Main pressure tube for an underwater vehicle's electronics, to 300 m (30 bar) in the sea.

Measure from mid-length. Two saddles, each 12.7 thick with a 126 bore, hold the tube at ±100 and must also locate it lengthwise. Each saddle is open below and closed by a screwed keeper, so the tube goes in and out sideways, not through the bores. End caps close it at ±130: spigots of 119.9 diameter with two O-rings of 3.53 cord, 5 and 12.5 inside the mouth, and a 136 rim drawn down by six M4 screws at 64 radius, 60° apart.

Inside, a tray is pressed against the bore and sheds about 120 W into the sea through the wall. The tube has to be as light as it safely can, since the vehicle floats on its margin. Crews open it on a bench now and then. 100 a year.

Heat has to cross the wall and weight counts, so I turn the tube from 6061-T6 and hard anodise it.

The bore is 120 and the outside 126. The wall of 3 carries 3 × 63 / 3 = 63 MPa at depth. Buckling comes first: 0.92 × 69,000 × (3/61.5)^2.5 / 4 gives about 8 MPa, or 80 bar, still over twice the need.

M4 threads do not fit in a 3 mm wall, so each end has a collar, 136 across and 12 long, with six blind threads 8.2 deep. They stay outside the seals. The mouths open to 121.4 over 2 mm, to lead the O-rings in.

A small rib, 131 across and 2.5 wide, stands just outside each saddle with 0.15 of play. The pair locates the tube lengthwise without screws through the pressure wall.

CAD program (build123d, mm):

```python
"""Housing tube."""

from math import cos, radians, sin
from build123d import *

Z = Vector(0, 0, 1)
SIDES = (1, -1)  # the tube's two ends
PITCHES = {3: 0.5, 4: 0.7, 5: 0.8, 6: 1, 8: 1.25, 10: 1, 11.11: 1.27}
SHEET = 12.7
HOUSING_D = 126  # a wall of 3 bears 63 MPa at 30 bar, and buckles at about 80 bar
HOUSING_BORE = 120
COLLAR_D, COLLAR_LENGTH = 136, 12
SADDLE_Y, SADDLE_INSET = 100, 30
HOUSING_HALF = SADDLE_Y + SADDLE_INSET
RIB_D, RIB_W, RIB_END = 131, 2.5, SADDLE_INSET - SHEET / 2 - 0.15  # a rib outside each saddle locates the tube
CAP_SCREW_R = 64
HOUSING_OUT = [(COLLAR_D - 1, 0), (COLLAR_D, 0.5), (COLLAR_D, COLLAR_LENGTH), (HOUSING_D, COLLAR_LENGTH), (HOUSING_D, RIB_END - RIB_W), (RIB_D, RIB_END - RIB_W),
               (RIB_D, RIB_END), (HOUSING_D, RIB_END)]  # from the tube's end
HOUSING_IN = [(HOUSING_BORE + 1.4, 0), (HOUSING_BORE, 2)]


def at(origin, z=Z, x=None):
    return Plane(origin, x_dir=x, z_dir=z).location


def polar(r, angle, z=0):
    return Vector(r * cos(radians(angle)), r * sin(radians(angle)), z)


def ends(half):
    """A lathe outline that is alike at both ends."""
    return half + [(d, -z) for d, z in reversed(half)]


def turned(outside, inside=None):
    """Half section from outlines of (diameter, z); a third number is the radius of the arc that leads to the point."""
    points = outside + (inside[::-1] if inside else [(0, z) for d, z, *_ in (outside[-1], outside[0]) if d])
    with BuildSketch(Plane.XZ) as sketch:
        with BuildLine():
            for a, b in zip(points, points[1:] + points[:1]):
                if len(b) == 3:
                    RadiusArc((a[0] / 2, a[1]), (b[0] / 2, b[1]), b[2])
                else:
                    Line((a[0] / 2, a[1]), (b[0] / 2, b[1]))
        make_face()
    return sketch.sketch


def hole(start, along, d, depth, **more):
    """A drilled hole; depth is that of its full diameter."""
    return {"at": list(Vector(start)), "along": list(Vector(along)), "d": d, "depth": depth, **more}


def tapped(start, along, size, length):
    return hole(start, along, round(size - PITCHES[size] + 0.02, 1), length + 2 * PITCHES[size], tap=size, tap_depth=length, pitch=PITCHES[size])


def drill(holes):
    for h in holes:
        d, point = h.get("ream", h["d"]), 0 if h.get("angle") == 180 else 0.3 * h["d"]
        mouth = [(d, 0)]
        if "tap" in h:
            mouth = [(h["tap"], 0), (h["tap"], h["tap_depth"]), (d, h["tap_depth"])]
        if "countersink" in h:
            mouth = [(h["countersink"], 0), (d, (h["countersink"] - d) / 2)]
        section = turned(mouth + [(d, h["depth"]), (0, h["depth"] + point)])
        revolve(at(Vector(h["at"]), Vector(h["along"])) * section, Axis(Vector(h["at"]), Vector(h["along"])), mode=Mode.SUBTRACT)


CAP_SCREW_AT = [polar(CAP_SCREW_R, a) for a in range(0, 360, 60)]


def housing_holes(half):
    return [tapped(p + Z * (s * half), Z * -s, 4, 8.2) for s in SIDES for p in CAP_SCREW_AT]


half = HOUSING_HALF

with BuildPart() as tube:
    revolve(turned(*[ends([(d, z - half) for d, z in side]) for side in (HOUSING_OUT, HOUSING_IN)]), Axis.Z)
    drill(housing_holes(half))

result = tube.part
```
